- Closes the rear of a brushed motor. It guides two brushes, holds the rear bearing and carries the encoder board.
- Datum: a shoulder in the steel motor tube; distances run backward.
- Tube: seat 38.4 mm across and 2.5 mm deep, then a rim with a 36.6 mm opening. A hole in the shoulder, 2.5 mm across and 3 mm deep, lies at 17.2 mm radius on the brush line and sets the timing.
- Commutator: 13 mm across, 0.8 to 10.8 mm. The winding's leads turn with it: out to 13.8 mm radius as far back as 1.4 mm, and to 7.1 mm radius as far back as 2.8 mm.
- Brushes: two, opposite, 4 x 5 x 6 mm, centred at 6.4 mm, with side pigtails 0.8 mm thick, at 5.2 mm and, on a new brush, 11.3 mm radius. They wear by 2 mm; their springs need a seat at 16.5 mm radius.
- Bearing: 19 mm outside, 13 to 19 mm, free to slide, with a 25 N wave washer before it.
- Two 2.8 x 0.8 mm blades, opposite each other, pass backward at 13.8 mm radius, 55 degrees from the brush line.
- Board: 35 mm, at 32 mm, on two M3 studs at 13.5 mm radius, square to the brush line. The studs also hold the cover's lid, which anchors the lead and takes its pull.
- Behind 3.6 mm, a cover leaves 18.4 mm of radius.
- About 100 °C, sparks and dust. 1,000 a year.

One piece has to place the brushes, bearing and board against the same shoulder, and insulate them. I mould it in flame-retardant PBT with 30% glass, with a slide for each brush tunnel. Moulding won't hold the flange and the bearing seat true to each other, so both are turned afterwards, to 38.36 and 19 mm. The seat is held to H7, 0 to +0.021 mm, so that the bearing slides.

A 2.4 mm peg drops into the tube's hole, so the brush line needs no setting.

The tunnels are 4.2 x 5.2 mm, 0.2 mm over the brush. Their boxes start at 7.6 mm radius, 1.1 mm from the commutator and 0.5 mm from the winding's leads; a new brush is guided over 4.9 mm and a worn one over 2.9 mm. A window in one side of each box lets the pigtail travel. The tunnels run out through the wall, so springs go in last, and widen to 6 mm at 16.5 mm radius to seat a plug.

Pads lengthen the blade slots to 4 mm, which steadies the blades. Two posts with threaded inserts carry the board; they are cored from the front to avoid thick sections.

The part in CadQuery (millimetres):

```python
"""Brush cap. It shuts the brush chamber all round. stock: what the moulding has more on the flange's rim and in the bearing seat, which are turned."""

import math
import cadquery as cq

EDGE = 0.3  # usual broken edge and lead-in
BEARING_OUTER, BEARING_WIDTH = 19, 6  # 626-2Z
CLIP_SLOT = 0.8  # DIN 471 6 x 0.7
PEG_R = 17.2
PEG_D = 2.4
PEG_L = 2.5
SHAFT_LAND = 1.2
CAP_FLANGE_D, CAP_FLANGE_T, CAP_PLAY = 38.4, 2.5, 0.04
CAP_D, CAP_BORE, CAP_DEPTH, CAP_WALL = 36, 31.8, 10, 2
CAP_BOSS_D, CAP_HOLE = 23, 15
DRAFT = 0.6
BRUSH_T = 4
BRUSH_W = 5
BRUSH_PLAY = 0.2
BRUSH_Z = 6.4
BRUSH_BOX_R, BRUSH_BOX_WALL = 7.6, 1.5
BRUSH_PLUG_R = 16.5
BRUSH_PLUG_W = 6
WINDOW_R, WINDOW_Z = 12.8, 6.2  # the pigtail's way through the wall of the brush box
TERMINAL_R, TERMINAL_TURN = 13.8, 35
TERMINAL_T = 0.8
TERMINAL_PRESS = 0.08
TAB_W = 2.8
SLOT_PLAY = 0.1  # on the terminal's thickness
TERMINAL_PAD_W, TERMINAL_PAD_H = 6, 2
WAVE_H = 1
POST_R, POST_D, POST_CORE_D = 13.5, 7.2, 3.2
INSERT_D = 4
INSERT_HOLE_DEPTH = 8
SENSOR_ROOM = 2  # from magnet to board: 1.2 of sensor and 0.8 of air
ENCODER_HUB_L = 9
CAP_BACK = CAP_DEPTH + CAP_WALL
CAP_BOSS_TOP = CAP_BACK + WAVE_H + BEARING_WIDTH
TUNNEL_FROM = BRUSH_Z - (BRUSH_W + BRUSH_PLAY) / 2
ENCODER_HUB_Z = CAP_BOSS_TOP + CLIP_SLOT + SHAFT_LAND  # it stops on the shaft's shoulder
POST_TOP = ENCODER_HUB_Z + ENCODER_HUB_L + SENSOR_ROOM
POST_CORE_TOP = POST_TOP - INSERT_HOLE_DEPTH - CAP_WALL


def lean(length):
    return length * math.tan(math.radians(DRAFT))


def level(z):
    """A workplane square to the axis at this height."""
    return cq.Workplane("XY", origin=(0, 0, z))


stock = 0.0

box_top, box_w = TUNNEL_FROM - BRUSH_BOX_WALL, BRUSH_T + BRUSH_PLAY + 2 * BRUSH_BOX_WALL
rim, seat, slant = (CAP_FLANGE_D - CAP_PLAY) / 2 + stock, BEARING_OUTER / 2 - stock, lean(1) if stock else 0
posts = [(POST_R, 0), (-POST_R, 0)]

cap = (
    cq.Workplane("XZ")
    .polyline([
        (CAP_BORE / 2, 0), (rim + slant * CAP_FLANGE_T, 0), (rim, CAP_FLANGE_T),
        (CAP_D / 2, CAP_FLANGE_T), (CAP_D / 2 - lean(CAP_BACK - CAP_FLANGE_T), CAP_BACK),
        (CAP_BOSS_D / 2, CAP_BACK), (CAP_BOSS_D / 2 - lean(CAP_BOSS_TOP - CAP_BACK), CAP_BOSS_TOP),
        (BEARING_OUTER / 2 + EDGE, CAP_BOSS_TOP), (seat, CAP_BOSS_TOP - EDGE - stock), (seat - slant * BEARING_WIDTH, CAP_BACK),
        (CAP_HOLE / 2, CAP_BACK), (CAP_HOLE / 2, CAP_DEPTH), (CAP_BORE / 2 - lean(CAP_DEPTH), CAP_DEPTH),
    ])
    .close()
    .revolve(360, (0, 0, 0), (0, 1, 0))
)
if not stock:
    cap = cap.faces("<Z").edges(cq.selectors.RadiusNthSelector(-1)).chamfer(EDGE)

# timing peg
cap = cap.union(level(0).center(0, PEG_R).circle(PEG_D / 2).extrude(-PEG_L).faces("<Z").edges().chamfer(EDGE))

# brush boxes
cap = cap.union(
    level(CAP_DEPTH)
    .polarArray(BRUSH_BOX_R, 90, 360, 2)
    .rect(CAP_BORE / 2 + EDGE - BRUSH_BOX_R, box_w, centered=(False, True))
    .extrude(box_top - CAP_DEPTH, taper=DRAFT)
)

# posts for the board
cap = cap.union(level(CAP_BACK).pushPoints(posts).circle(POST_D / 2).extrude(POST_TOP - CAP_BACK, taper=DRAFT))
cap = cap.cut(level(POST_TOP).pushPoints(posts).circle(INSERT_D / 2).extrude(-INSERT_HOLE_DEPTH))
cap = cap.cut(level(CAP_DEPTH).pushPoints(posts).circle(POST_CORE_D / 2).extrude(POST_CORE_TOP - CAP_DEPTH, taper=DRAFT))

# pads that lengthen the terminals' slots
cap = cap.union(
    level(CAP_BACK)
    .polarArray(TERMINAL_R, TERMINAL_TURN, 360, 2)
    .rect(TERMINAL_PAD_W, TERMINAL_T + 2 * BRUSH_BOX_WALL)
    .extrude(TERMINAL_PAD_H, taper=DRAFT)
)

# the way that the brushes slide in
cap = cap.cut(
    cq.Workplane("XZ")
    .center(0, BRUSH_Z)
    .rect(BRUSH_T + BRUSH_PLAY, BRUSH_W + BRUSH_PLAY)
    .extrude(CAP_D, both=True)
)

# seats of the plugs
cap = cap.cut(
    level(BRUSH_Z)
    .polarArray(BRUSH_PLUG_R, 90, 360, 2)
    .box(CAP_D, BRUSH_PLUG_W, BRUSH_W + BRUSH_PLAY, centered=(False, True, True))
)

# windows for the pigtails
window_x, window_y = (BRUSH_T + BRUSH_PLAY + BRUSH_BOX_WALL) / 2, WINDOW_R / 2
cap = cap.cut(
    level(0)
    .pushPoints([(window_x, window_y), (-window_x, -window_y)])
    .rect(BRUSH_BOX_WALL, WINDOW_R)
    .extrude(WINDOW_Z)
)

# slots for the terminals
cap = cap.cut(
    level(CAP_DEPTH)
    .polarArray(TERMINAL_R, TERMINAL_TURN, 360, 2)
    .rect(TAB_W - TERMINAL_PRESS, TERMINAL_T + SLOT_PLAY)
    .extrude(CAP_WALL + TERMINAL_PAD_H)
)

result = cap
```
